A prosthetic wrist has a two-part housing, in which the hand tilts and which turns on the forearm. This is the half on the little finger's side. Datum: turn axis x, 0 at the forearm's face; tilt axis along y at x 19; mm.
- Other half: meets at y 0; 2.9 screws from this side at x 23, z ±19.5; a 3.2 hole at (7, 16) and a 3.2 x 4 slot at (7, −16), both 3 deep.
- Neck: eye 32 dia, 14 wide, tilts 30° each way; its back is cut to radius 13, 58° each side of x, to pass the bolt's head; stem 13 high, flared to 19 at the eye.
- Tilt button: 8 dia; its 12 teeth, radius 8.6 to 11 and 3 wide, reach y 12 and move 3.6 outward. Spring 9.8 dia, seat at y 24.
- Forearm plate: 14.2 bore, 6 thick; a groove of radius 10.3, 2.8 deep, spans 216° about y to limit the turn to 93° each way.
- M5 bolt along x, head at x 1.5; its washer, 20 dia, lies behind the plate at x −6.1, on the spigot's end.
- Load: 4.2 N m bending at x 0.
- 50 a year.

The block is 48 mm round and 32 mm long, split through the turn axis so that neck, button and bolt can be laid in. Each half has half of the neck's seat, with 0.1 mm of radial play, and half of a 14 mm spigot for the forearm plate.

Tipping about the rim, whose flat ends at radius 23, the load pulls the bolt with 4.2 / 0.023 = 183 N. The head's bearing face, 6.9 mm across over a 5.4 mm hole, presses on about 14 mm² of its hexagonal pocket, shared by both halves, so it sees 13 MPa. Printed ABS yields at about 30 MPa and is enough. The half is filament-printed with the split face up, on supports, since pegs stand on that face.

Two 3 mm pegs, 2.6 mm long, locate the other half in its hole and slot. A 30° key beside the spigot runs in the plate's groove: 216 − 30 = 186°, the turn asked for.

A boss out to y 28 houses the spring. Inside it, a toothed socket keeps the button clocked when it is pushed free. The screw heads lie in open notches that a straight driver reaches.

CAD program (CadQuery, mm):

```python
"""Wrist finger half."""

import math
import cadquery as cq


def polar(radius, angle):
    return (radius * math.cos(math.radians(angle)), radius * math.sin(math.radians(angle)))


PLAY = 0.3  # between faces that pass each other
RUN = 0.2  # on the diameter of a pivot
SEAM_GROOVE = 0.7  # depth of the seams that show
WRIST_R, WRIST_LENGTH, WRIST_GAP, TILT_X, STEP = 24, 32, 0.2, 19, 30
TILT_RANGE = 30
PLATE_T, SPIGOT_R, KEY_HALF = 6, 7, 15
NECK_HALF = 7
NECK_R = 16
NECK_DEPTH = 6.5
PALM_ROOT = 43
NECK_BACK, NECK_RELIEF = 13, 58  # radius and half angle of the eye's back, where it passes the bolt's head
WRIST_SCREWS = [(23, z) for z in (-19.5, 19.5)]
SCREW_D, SCREW_GRIP = 2.9, 7
WRIST_PEGS = [(7, z) for z in (16, -16)]
WRIST_PEG_D = 3
WRIST_PEG_DEPTH = 3
BOSS_TOP, BUTTON_D, COLLAR, BUTTON_TRAVEL, BUTTON_SEAT = 28, 8, (4, 12), 3.6, 24
CROWN_ROOT, CROWN_R, CROWN_TAPER = 8.6, 11, 5
NECK_CROWN = (COLLAR[0], 2.5)
BOSS_ROWS = [(18, 14, 13, -2.5), (22.5, 13.5, 9.2, -2.6), (25.3, 9.2, 6.8, -1.9), (BOSS_TOP, 5.6, 5.2, 0)]  # y, half length, half height, lean
BOLT_X = 1.5
WASHER_X = -PLATE_T - 0.1


def side(x=0, y=0):
    """A workplane for side views (x, z); a negative extrusion goes towards +y."""
    return cq.Workplane("XZ", origin=(x, y, 0))


def cross(x):
    """A workplane for end views (y, z)."""
    return cq.Workplane("YZ", origin=(x, 0, 0))


def wedge(plane, radius, start, end):
    """A sector of a disc."""
    return (
        plane.moveTo(0, 0)
        .lineTo(*polar(radius, start))
        .threePointArc(polar(radius, (start + end) / 2), polar(radius, end))
        .close()
    )


def lock_teeth(width, play=0.0):
    """The corners of a crown: one tooth for each step; play is added at the tips and roots only."""
    root, tip = CROWN_ROOT + play, CROWN_R + play
    corners = [(root, -width / 2), (tip, -width / 2), (tip, width / 2), (root, width / 2)]
    return [
        polar(math.hypot(x, y), math.degrees(math.atan2(y, x)) + k + STEP / 2)
        for k in range(0, 360, STEP)
        for x, y in corners
    ]


def tooth_width(crown, y):
    start, width = crown
    return width + 2 * (y - start) * math.tan(math.radians(CROWN_TAPER))


def neck_eye(relief, play, depth):
    return (
        side(TILT_X).circle(NECK_R + play).extrude(-depth)
        .cut(wedge(side(TILT_X), NECK_R + 2, 180 - relief, 180 + relief).extrude(-depth))
        .union(side(TILT_X).circle(NECK_BACK + play).extrude(-depth))
    )


def neck_stem(depth):
    """The stem, flared where it joins the eye."""
    half = [(0, NECK_DEPTH + 3), (NECK_R - 5, NECK_DEPTH + 3), (NECK_R + 0.5, NECK_DEPTH), (PALM_ROOT - TILT_X, NECK_DEPTH)]
    return (
        side(TILT_X)
        .polyline([(x, -z) for x, z in half] + half[::-1])
        .close()
        .extrude(-depth)
        .edges("|Y")
        .edges(">>X[-2]")
        .fillet(4)
    )


part = (
    cq.Workplane("XY")
    .polyline([
        (WASHER_X, 0), (WASHER_X, 0.4 - SPIGOT_R), (0.3 - PLATE_T, -SPIGOT_R), (WRIST_GAP, -SPIGOT_R),
        (WRIST_GAP, -WRIST_R), (WRIST_LENGTH, -WRIST_R - 0.5), (WRIST_LENGTH, 0),
    ])
    .close()
    .revolve(360, (0, 0), (1, 0))
    .edges(cq.selectors.RadiusNthSelector(-2)).fillet(1)
    .edges(">X").fillet(1.5)
)
part = part.union(wedge(cross(-2.5), SPIGOT_R + 3, -KEY_HALF, KEY_HALF).extrude(3.5))

# the boss round the tilt button
rows = [
    cq.Wire.makeEllipse(long, high, cq.Vector(TILT_X + lean, y, 0), cq.Vector(0, -1, 0), cq.Vector(1, 0, 0))
    for y, long, high, lean in BOSS_ROWS
]
part = part.union(cq.Workplane(obj=cq.Solid.makeLoft(rows)))
part = part.cut(side().circle(50).extrude(40))

neck_depth = NECK_HALF + RUN
neck = neck_eye(NECK_RELIEF - TILT_RANGE - 1, RUN / 2, neck_depth)
for way in (-1, 0, 1):
    neck = neck.union(neck_stem(neck_depth).rotate((TILT_X, 0, 0), (TILT_X, 1, 0), way * TILT_RANGE))
part = part.cut(neck)

for way in (-1, 1):  # the halves meet in a V-shaped seam
    root = WRIST_R - SEAM_GROOVE
    seam = cross(0).polyline([(0, way * root), (-1.6, way * (root + 2)), (1.6, way * (root + 2))]).close()
    part = part.cut(seam.extrude(WRIST_LENGTH))

part = part.cut(side(TILT_X).circle((BUTTON_D + PLAY) / 2).extrude(-BOSS_TOP))
part = part.cut(cross(-PLATE_T - 1).circle(2.7).extrude(TILT_X + PLATE_T + 1))
part = part.cut(cross(BOLT_X).polygon(6, 2 * 4.75).extrude(TILT_X - BOLT_X))  # holds the M5 bolt's head

teeth = lock_teeth(tooth_width(NECK_CROWN, NECK_HALF) + PLAY, RUN)
part = part.cut(side(TILT_X).polyline(teeth).close().extrude(-(COLLAR[1] + BUTTON_TRAVEL)))  # keeps the freed button clocked
part = part.cut(side(TILT_X).circle(5.1).extrude(-BUTTON_SEAT))

part = part.cut(side().pushPoints(WRIST_SCREWS).circle(SCREW_D / 2 + 0.15).extrude(-SCREW_GRIP))
for x, z in WRIST_SCREWS:  # the heads lie in open notches
    notch = side(y=SCREW_GRIP).pushPoints([(x, 1.5 * z)]).slot2D(abs(z) + 6.2, 6.2, 90)
    part = part.cut(notch.extrude(-(BOSS_TOP - SCREW_GRIP)))

# pegs that locate the other half
pegs = (
    side(y=1)
    .pushPoints(WRIST_PEGS)
    .circle(WRIST_PEG_D / 2)
    .extrude(1 + WRIST_PEG_DEPTH - 0.4)
    .faces("<Y")
    .edges()
    .chamfer(0.4)
)
part = part.union(pegs)

result = part
```
